- Four of these form a cross that keeps the base of a rolling stand square.
- Datum: a castor stem, M10, at one corner of a 702 x 450 mm rectangle. The other end is at the rectangle's centre, 417 mm away.
- At the corner it is clamped between a rail's underside, 35 mm wide and at 57 degrees to the piece, and the castor's hexagon. The castor's fork turns 16 mm below that hexagon's seat, out to 53 mm from the stem.
- At the centre all four share one M10 x 25 bolt with a nut 10 mm high.
- Nothing may rise more than 8 mm above the rail's underside, except the bolt head.
- Load: 280 N along the piece, either way.
- An owner assembles it and may hold it the wrong way up.
- Powder coated. 12,000 a year.

I use 16 x 1.2 mm round tube in S235, with both ends pressed flat and punched 11 mm. The soft, thin wall can be pressed cold, and a flat is only 2.4 mm thick, so four of them make about 10 mm with paint and fit the bolt.

At the corner the flat is level with the tube's top, so the tube hangs below the rail and still clears the fork by about 2 mm. That offset of 6.8 mm bends the flat: 280 x 6.8 = 1.9 Nm on 23.5 mm³, or 81 MPa, against 235. The centre flat lies on the tube's axis.

The corner flat reaches only 18 mm inward from its hole, while the rail's edge is 21 mm away along the piece. Upside down, the taper hits the rail, and the owner notices. Two 3 mm drains, on the underside, let the wash out before coating.

The model, in CadQuery:

```python
"""Diagonal half. Origin midway between the holes, on the tube's axis; the castor stem is at x = -208.5, and +z is up."""

from math import hypot, pi
import cadquery as cq

TUBE_W = 35
WHEELBASE = 450  # front stem to rear stem
BOLT_HOLE = 11
BAR_L = 737
BAR_D = 16
TRACK = BAR_L - TUBE_W
TAPER_L, FLAT_R = 1.2 * BAR_D, 0.4
DRAIN_D, DRAIN_AT = 3, 75  # let the wash out before coating, and mark the underside
DIAGONAL_WALL = 1.2
# length, side: pressed to the top (1), to the underside (-1) or on the axis (0)
CORNER_FLAT, LAP_FLAT = (31, 1), (42, 0)  # upside down, the taper of the short corner flat strikes the rail
# hole to hole, hole to end, wall of the tube, the flats at -x and +x
DIAGONAL = (hypot(TRACK, WHEELBASE) / 2, 13, DIAGONAL_WALL, [CORNER_FLAT, LAP_FLAT])  # it ends within the rail's width


def rounded(width, thick, radius):
    """Section of a flat."""
    return cq.Sketch().rect(width, thick).vertices().fillet(radius).reset()


def taper(x, z, width, thick, inset):
    """From the round tube to the flat that begins at x, z; `inset` gives the bore."""
    corners = [45 + 90 * k + side * 43 for k in range(4) for side in (-1, 1)]
    ring = cq.Wire.assembleEdges(
        [cq.Edge.makeCircle(BAR_D / 2 - inset, angle1=a, angle2=b)
         for a, b in zip(corners, corners[1:] + [corners[0] + 360])]
    ).moved(cq.Plane.named("YZ", (x - TAPER_L, 0, 0)).location)
    section = rounded(width - 2 * inset, thick - 1.9 * inset, FLAT_R / 10 if inset else FLAT_R)
    flat = section.faces().val().outerWire().moved(cq.Plane.named("YZ", (x - inset / 2, 0, z)).location)
    return cq.Workplane(obj=cq.Solid.makeLoft([flat, ring]))


def half_bar(span, end, wall, flat):
    """From the middle of a bar along x to its flat."""
    length, side = flat
    half, width, thick = span / 2 + end, pi * (BAR_D - wall) / 2 + wall, 2 * wall
    shoulder, z = half - length, side * (BAR_D - thick) / 2
    outside, bore = (taper(shoulder, z, width, thick, inset) for inset in (0, wall))
    tube = (
        cq.Workplane("YZ")
        .circle(BAR_D / 2)
        .circle(BAR_D / 2 - wall)
        .extrude(shoulder - TAPER_L)
    )
    tongue = (
        cq.Workplane("YZ", origin=(shoulder, 0, z))
        .placeSketch(rounded(width, thick, FLAT_R))
        .extrude(length)
    )
    bolt = cq.Workplane("XY", origin=(span / 2, 0, 0)).circle(BOLT_HOLE / 2).extrude(BAR_D, both=True)
    drain = cq.Workplane("XY", origin=(half - DRAIN_AT, 0, 0)).circle(DRAIN_D / 2).extrude(-BAR_D)
    return outside.cut(bore).union(tube).union(tongue).cut(bolt).cut(drain)


span, end, wall, flats = DIAGONAL

left, right = (half_bar(span, end, wall, flat) for flat in flats)
result = left.rotate((0, 0, 0), (0, 0, 1), 180).union(right)
```
